Operators of a filling robot shift its valve sideways by hand. The valve's holder rides on a bar, which is yours to design; 100 a year.

Datum: the tool plate's front face, on its centre line. The plate has M4 threads 25 mm left and right. The bar must fit centrally or 25 mm to either side.

The holder is 36 mm wide and goes on from the bar's end. Inside it is a slot 28.2 mm high and 7.6 mm deep; behind that, two lips 2.1 mm thick leave a mouth 22.6 mm high. The lips run 0.3 mm off the plate. An M4 clamp screw comes down 10 mm left of the holder's middle, 6.25 mm ahead of the plate. The holder must move 44 mm each way and not fall off when its screw is slack. The 5 kg load acts 43 mm ahead. Oil and alcohol get everywhere.

The holder's slot gives the section: a bar 28 mm high and 10 mm thick, with rebates 2.5 mm deep and 3 mm high along both rear edges. The front 7.5 mm fills the slot with 0.1 mm of play, and the 22 mm tongue passes the lips.

The clamp screw can also be the end stop. Its tip runs in a closed groove in the top edge, 2 mm deep and 92 mm long. An M4 screw travels 88 mm in that, 44 each way. The groove is offset 10 mm left, like the screw, so a 124 mm bar stops the holder flush with either end. It is 4.4 mm wide and leaves 1.55 mm of metal on both sides.

Five holes at 25 mm pitch allow the three mounting positions. Their counterbores sink the heads so that the holder slides over them. I mill it from 6061 flat bar and anodise it against wear and alcohol.

The part in build123d (millimetres):

```python
"""Tool bar."""

import math
from functools import cache
from build123d import *

HEAD_X = -25
PLATE_T = 8
TOOL_PLATE_Y = -92
BAR_Z, BAR_L, BAR_H, BAR_T, BAR_PITCH = 281, 124, 28, 10, 25
BAR_Y = TOOL_PLATE_Y - PLATE_T
BAR_REBATE = (2.5, 3)
BAR_GROOVE = (92, 4.4, 2)
BAR_GROOVE_Y, HOLDER_SCREW_X = BAR_Y - (BAR_T + BAR_REBATE[0]) / 2, -10
PITCH = {3: 0.5, 4: 0.7, 5: 0.8, 6: 1.0}
CLEARANCE = {3: 3.4, 4: 4.5, 5: 5.5, 6: 6.6}
COUNTERBORE = {3: 6.2, 4: 7.8, 5: 9.5, 6: 11}
RUN_OUT = {3: 1, 4: 1.5, 5: 1.6, 6: 2}
HEAD = {"ISO4762": {3: (5.5, 3, 2.5), 4: (7, 4, 3), 5: (8.5, 5, 4), 6: (10, 6, 5)},
        "ISO7380": {3: (5.7, 1.65, 2), 4: (7.6, 2.2, 2.5)},
        "ISO10642": {3: (6.72, 1.86, 2), 5: (11.2, 3.1, 3)}}
DRILL_POINT = 140
ORIGIN = Location()
CUT = Mode.SUBTRACT
WAY = {"+X": (1, 0, 0), "-X": (-1, 0, 0), "+Y": (0, 1, 0), "-Y": (0, -1, 0), "+Z": (0, 0, 1), "-Z": (0, 0, -1)}


def tan(degrees):
    return math.tan(math.radians(degrees))


def both(*values):
    return [sign * v for v in values for sign in (-1, 1)]


def grid(first, second):
    return [(a, b) for a in first for b in second]


def facing(way, point):
    """A place whose Z looks that way."""
    return Location(Plane(point, x_dir=(0, 1, 0) if way[1] == "X" else (1, 0, 0), z_dir=WAY[way]))


def on(way, level, points):
    """Places on the face that looks that way; points give the two other coordinates, in the order x, y, z."""
    k = "XYZ".index(way[1])
    return [facing(way, (*p[:k], level, *p[k:])) for p in points]


def block(x0, x1, y0, y1, z0, z1, mode=Mode.ADD):
    with Locations(((x0 + x1) / 2, (y0 + y1) / 2, (z0 + z1) / 2)):
        Box(abs(x1 - x0), abs(y1 - y0), abs(z1 - z0), mode=mode)


def prism(outline, z0, z1, at=(ORIGIN,), mode=Mode.ADD, taper=0):
    """An outline, extruded from z0 to z1 at each place."""
    faces = [place * Pos(0, 0, z0) * face for place in at for face in outline.faces()]
    extrude(faces, amount=z1 - z0, taper=taper, mode=mode)


def slot(length, width, turn=0):
    with BuildSketch() as s:
        SlotOverall(length, width, rotation=turn)
    return s.sketch


def hexagon(across_flats):
    with BuildSketch() as s:
        RegularPolygon(across_flats / 2, 6, major_radius=False)
    return s.sketch


def turned(profile, at=(ORIGIN,), mode=Mode.ADD):
    """A closed profile of (diameter, z) points, revolved about Z at each place."""
    solid = Solid.revolve(Face(Wire.make_polygon([(d / 2, 0, z) for d, z in profile])), 360, Axis.Z)
    with Locations(*at):
        add(solid, mode=mode)


def pointed(d, z, angle=DRILL_POINT):
    """The end of a drilled hole whose full diameter stops at z."""
    return [(d, z), (0, z - d / 2 / tan(angle / 2))]


def tapped(at, d, depth, through=False):
    core = d - PITCH[d]
    end = [(0, -depth)] if through else [(core, -depth), *pointed(core, -depth - RUN_OUT[d])]
    turned([(0, 0), (d, 0), (d, -depth), *end], at, CUT)


def within(frame, places):
    return [frame * place for place in places]


class Screws:
    """A set of like screws. Each seat lies under a head, Z out of the work; grip is what the screw passes before its thread bites."""

    def __init__(self, standard, d, length, grip, seats):
        self.standard, self.d, self.length, self.grip, self.seats = standard, d, length, grip, seats
        self.bought = f"{standard} M{d}x{length}"

    def __len__(self):
        return len(self.seats)

    def places(self, piece=ORIGIN, down=0):
        return [piece.inverse() * seat * Pos(0, 0, -down) for seat in self.seats]

    def clear(self, piece=ORIGIN, sunk=0, reach=None):
        """Clearance holes in the piece that stands at that place, counterbored if the heads are sunk."""
        d, head, deep = CLEARANCE[self.d], HEAD[self.standard][self.d][0], reach or self.grip
        if self.standard == "ISO10642":
            mouth = [(0, 0), (head, 0), (d, (d - head) / 2)]
        else:
            mouth = [(0, sunk), (COUNTERBORE[self.d], sunk), (COUNTERBORE[self.d], 0), (d, 0)] if sunk else [(0, 0), (d, 0)]
        turned([*mouth, (d, -deep), (0, -deep)], self.places(piece), CUT)

    def tap(self, piece=ORIGIN, through=0):
        tapped(self.places(piece, self.grip), self.d, through or self.length - self.grip + RUN_OUT[self.d], bool(through))

    def copies(self, *frames):
        return [frame * seat * make_screw(self.standard, self.d, self.length) for frame in frames or (ORIGIN,) for seat in self.seats]


HEAD_AT = Pos(HEAD_X, 0, 0)
BAR_AT = HEAD_AT * Pos(0, BAR_Y, BAR_Z)
BAR_GROOVE_AT = Pos(HOLDER_SCREW_X, BAR_GROOVE_Y - BAR_Y, BAR_H / 2)
CAP, BUTTON, SUNK = "ISO4762", "ISO7380", "ISO10642"


def head_on(way, level, points):
    return within(HEAD_AT, on(way, level, points))


BAR_SCREWS = Screws(CAP, 4, 12, 5.5, head_on("-Y", BAR_Y - 5.5, grid(both(BAR_PITCH), [BAR_Z])))


@cache
def make_tool_bar():
    """The holder's lips run in two rebates behind it, and the holder's screw in a groove whose ends stop it."""
    with BuildPart() as p:
        block(-BAR_L / 2, BAR_L / 2, -BAR_T, 0, -BAR_H / 2, BAR_H / 2)
        for side in (-1, 1):
            block(-BAR_L / 2, BAR_L / 2, -BAR_REBATE[0], 0, side * (BAR_H / 2 - BAR_REBATE[1]), side * BAR_H / 2, CUT)
        prism(slot(*BAR_GROOVE[:2]), -BAR_GROOVE[2], 0, [BAR_GROOVE_AT], CUT)
        for shift in both(BAR_PITCH) + [0]:
            BAR_SCREWS.clear(BAR_AT * Pos(shift, 0, 0), sunk=BAR_T - BAR_SCREWS.grip)
    return p.part


@cache
def make_screw(standard, d, length):
    head, high, key = HEAD[standard][d]
    shank = [(0, -length), (0.77 * d, -length), (d, 0.12 * d - length)]
    top = {CAP: [(d, 0), (head, 0), (head, 0.9 * high), (0.9 * head, high), (0, high)],
           BUTTON: [(d, 0), (head, 0), (head, 0.15 * high), (0.85 * head, 0.6 * high), (0.55 * head, high), (0, high)],
           SUNK: [(d, -high), (head, 0), (0, 0)]}[standard]
    with BuildPart() as p:
        turned(shank + top)
        prism(hexagon(key), top[-1][1], top[-1][1] - 0.55 * high, mode=CUT)
    return p.part


result = make_tool_bar()
```
